A breaker's toggle has a pair of upper links, one on each side of a 2.5 mm cradle plate; 200,000 a year. Each hangs from a pin through the cradle and ends at the knee, where the lower links join.

Datum is the hanging pin, whose neck is 2.8 mm on this side. The knee pin is 3 mm, 18.5 mm away. It must turn with the upper links, while the lower links turn on it.

At ON the knee lies 17.6° from straight down, toward the load end, and the toggle must stop there. For this the pair carries a second pin, 4 mm with 2.8 mm necks. It lands on a flat of the cradle, level with the datum and 11 mm toward the load end. Each link takes 37 N there.

Thrust between hanging pin and knee reaches 124 N per link as the toggle snaps open. The link swings 44°. Between cradle and lower link there is 1.7 mm.

Stop pin and knee must keep a fixed angle, or the toggle would halt in the wrong place. So each link is one flat triangular plate with a hole in each corner, and the stop needs no adjustment. Seen from the hanging pin, the two other holes stand 72.4° apart, at 11 and 18.5 mm.

The outline runs 3.2 mm outside the lines between the hole centres, with round corners. The sheet is 1.5 mm thick, which leaves 0.2 mm in all of the 1.7 mm gap. At 124 N the hanging pin's neck presses on its hole with 124/(2.8 × 1.5) = 30 MPa, which is low for S355.

Two holes are 2.9 mm, for the riveted necks. The knee hole is 2.95 mm, so that knurls on the 3 mm pin bite into it and the pin turns with the link. That is why the plate is left soft. It is pierced and blanked, then tumbled and zinc plated.

The part in OpenSCAD (millimetres):

```openscad
// Upper link. The pin in its third corner lands on the cradle at ON.

$fn = 96;

SHAFT = [-1, 22.5];
DRIVE_PIN = [13, -6];
HANGER = [26.3, 59.5];
UPPER = 18.5;  // links
LOWER = 28.1;
SPUR = 11;     // the arm of their stop pin
PAST = 1;      // the degrees by which they pass centre at ON
SHEET_T = 1.5;
LINK_R = 3.2;
NECK_D = 2.8;
KNEE_D = 3;
RUN = 0.1;
KNURL_BITE = 0.05;

function turned(point, angle, shift = [0, 0]) =
    let (c = cos(angle), s = sin(angle))
    shift + [point[0] * c - point[1] * s, point[0] * s + point[1] * c];

function heading(a, b) = atan2(b[1] - a[1], b[0] - a[0]);

// The corner of a triangle that lies to the left of its side a-b.
function apex(a, from_a, b, from_b) =
    let (d = norm(b - a))
    turned([from_a, 0],
           heading(a, b) + acos((from_a * from_a + d * d - from_b * from_b) / (2 * from_a * d)),
           a);

PIN_ON = apex(HANGER, UPPER + LOWER, SHAFT, norm(DRIVE_PIN));
HANG = 90 + heading(HANGER, PIN_ON) + PAST;  // the upper links at ON, from plumb
SPUR_PIN = turned([-SPUR, 0], -HANG);

module holes(d, places) {
    for (p = places)
        translate(p) circle(d = d);
}

rotate([90, 0, 90])
    linear_extrude(height = SHEET_T, center = true)
        difference() {
            offset(r = LINK_R)
                polygon([[0, 0], SPUR_PIN, [0, -UPPER]]);
            holes(NECK_D + RUN, [[0, 0], SPUR_PIN]);
            holes(KNEE_D - KNURL_BITE, [[0, -UPPER]]);
        }
```
